A removable beam, 100 mm deep and 80 mm high, runs across the end of a table's base and has to be held on the end faces of two legs. Each leg is a 75 mm square tube with 9 mm corner radii and offers two sleeved M10 screw holes on its centre line, 12 and 35 mm below the beam's underside. The part sought joins beam and leg, two per table and 80 a year: together they carry about 14 kg, centred in the beam's depth, and 500 N along the beam when a person leans on the table, and they must make up for the errors of two welded frames.

The screws lie below the beam, so the flange has to reach down past it. It is a plate 149 mm high: 80 mm lie behind the beam and are welded to it, and 69 mm hang below for the screws.

The beam's weight tips its top away from the leg. The plate therefore runs on 34 mm below the lower hole, where its foot presses on the leg and gives the screws a lever. With 8 mm of thickness, the beam's axis is 58 mm from the leg. Each flange then bends at the upper hole with 14 × 9.81 × 58 / 2 / (44 × 8² / 6) = about 8 N/mm². The 500 N adds only 125 N of shear per screw.

At 56 mm wide it stays on the leg's 57 mm flat. The holes are 12 mm for M10, which lets the beam shift 1 mm each way to suit the legs.

S235 welds well, and a laser cuts outline and holes in one go. The plates are tumbled, and painted after welding.

The model, in OpenSCAD:

```openscad
// Beam flange. Its foot is on z = 0 and its face to the leg on x = 0; the beam's underside comes at z = 69.
// BEAM_Z (the beam's middle), BEAM_FLANGE_Z (the plate's foot) and BEAM_SCREW_ZS are heights above the floor.

$fn = 96;

WIDE_10 = 12;  // clearance holes between weldments
BEAM_H = 80;
BEAM_Z = 287;
BEAM_FLANGE_T = 8;
BEAM_FLANGE_W = 56;
BEAM_FLANGE_Z = 178;
BEAM_SCREW_ZS = [212, 235];
BEAM_TOP = BEAM_Z + BEAM_H / 2;

CORNER_R = 2;

module flange() {
    rotate([90, 0, 90])
        linear_extrude(BEAM_FLANGE_T)
            difference() {
                offset(r = CORNER_R)
                    offset(delta = -CORNER_R)
                        translate([-BEAM_FLANGE_W / 2, 0])
                            square([BEAM_FLANGE_W, BEAM_TOP - BEAM_FLANGE_Z]);
                for (z = BEAM_SCREW_ZS)
                    translate([0, z - BEAM_FLANGE_Z])
                        circle(d = WIDE_10);
            }
}

flange();
```
